An elastic arm cord hangs from a snap hook on a lifting suit. We need the link between hook, cord cleat and cord sleeve.

- Hook: a 3 mm wire bar that takes 25 mm webbing.
- Cleat: a 4 mm bar for the same width, 17 mm below the hook's bar, centre to centre.
- Sleeve: a woven tube about 28 mm wide inside at its mouth, which lies 38 mm below the cleat's bar. It needs at least 20 mm of sewing. The elastic cord, 8 mm thick, runs up through the mouth to the cleat and must stay free to slide.
- Normally the cleat carries the load. When the cord is fully stretched, the sleeve takes over. Either may see 100 N.
- It is worn in front of the chest, so nothing hard or loose.
- Two per suit, 400 a year.

Two load paths end at one hook, and a single strip of webbing can serve both. It starts inside the sleeve, runs up past the cleat and over the hook's bar, comes down round the cleat's bar, and laps back up on itself. Bar tacks through all three plies, midway between the bars, close an eye round each bar. Through the lap and the rising leg alone they would leave one loop, which the sleeve could drag round the hook and against the cleat.

The lower leg reaches 24 mm into the sleeve's mouth, enough for the seam. It is sewn only to the wall that it lies against, so that the cord slides freely behind it. When the sleeve comes taut, its pull goes straight up that leg to the hook and leaves the cleat out.

The webbing is 25 mm wide to fill both bars, and 1.5 mm thick. At 100 N a single ply sees under 3 N/mm². The whole strip is about 125 mm long, cut by laser so that the ends are sealed before sewing.

CAD program (CadQuery, mm):

```python
"""Cord strap, as it hangs: 21 degrees off upright, its lower end toward +x.

The origin is the middle of the wire that the snap hook hangs on; the hook's bar lies 43 down the slant from it.
"""

import math
import cadquery as cq

WEB = 1.5
NARROW = 25
PLY = WEB + 0.1  # from one layer of a strap to the next
EYE_WIRE = 4
LOCK_BAR = 4
LOCK_SPAN = 11
WIRE = 3
HOOK_LENGTH = 45
ON_BAR, ON_WIRE = (LOCK_BAR + PLY) / 2, (WIRE + PLY) / 2  # the middle of a strap that goes round them
CORD_SLANT, HOOK_LOOP_SPAN, CORD_MOUTH, CORD_LAP = 21, 17, 27, 24


def sin(degrees):
    return math.sin(math.radians(degrees))


def cos(degrees):
    return math.cos(math.radians(degrees))


def rim(roller, degrees, run=0):
    """The point that lies run past a roller, anticlockwise along its tangent at that bearing."""
    x, y, radius = roller
    return x + radius * cos(degrees) - run * sin(degrees), y + radius * sin(degrees) + run * cos(degrees)


def cord_strap():
    """From inside the sleeve's mouth up round the snap hook's bar, and down round the cleat's; its end laps it, and is bar-tacked."""
    outer, half = ON_BAR + PLY, WEB / 2
    lean = math.degrees(math.asin((outer - ON_WIRE) / HOOK_LOOP_SPAN))
    back = 180 - math.degrees(math.asin((ON_BAR - ON_WIRE) / HOOK_LOOP_SPAN))
    lap = HOOK_LOOP_SPAN - LOCK_BAR
    bottom = -CORD_MOUTH - CORD_LAP

    # each fold's height, radius, and the bearings where it starts and ends
    folds = [
        (LOCK_SPAN, outer, 0, lean),
        (LOCK_SPAN + HOOK_LOOP_SPAN, ON_WIRE, lean, back),
        (LOCK_SPAN, ON_BAR, back, 360 + lean),
    ]

    # up the outside of the folds, across the lapped end, and back along the inside
    strap = cq.Workplane("XZ").moveTo(outer + half, bottom)
    for y, radius, start, end in folds:
        roller = (0, y, radius + half)
        strap = strap.lineTo(*rim(roller, start)).threePointArc(rim(roller, (start + end) / 2), rim(roller, end))
    strap = strap.lineTo(*rim((0, LOCK_SPAN, ON_BAR + half), lean, lap))
    strap = strap.lineTo(*rim((0, LOCK_SPAN, ON_BAR - half), lean, lap))
    for y, radius, start, end in reversed(folds):
        roller = (0, y, radius - half)
        strap = strap.lineTo(*rim(roller, end)).threePointArc(rim(roller, (start + end) / 2), rim(roller, start))
    return strap.lineTo(outer - half, bottom).close().extrude(NARROW / 2, both=True)


result = (
    cord_strap()
    .translate((0, 0, EYE_WIRE / 2 + 0.05 - HOOK_LENGTH - HOOK_LOOP_SPAN - LOCK_SPAN))
    .rotate((0, 0, 0), (0, 1, 0), -CORD_SLANT)
)
```
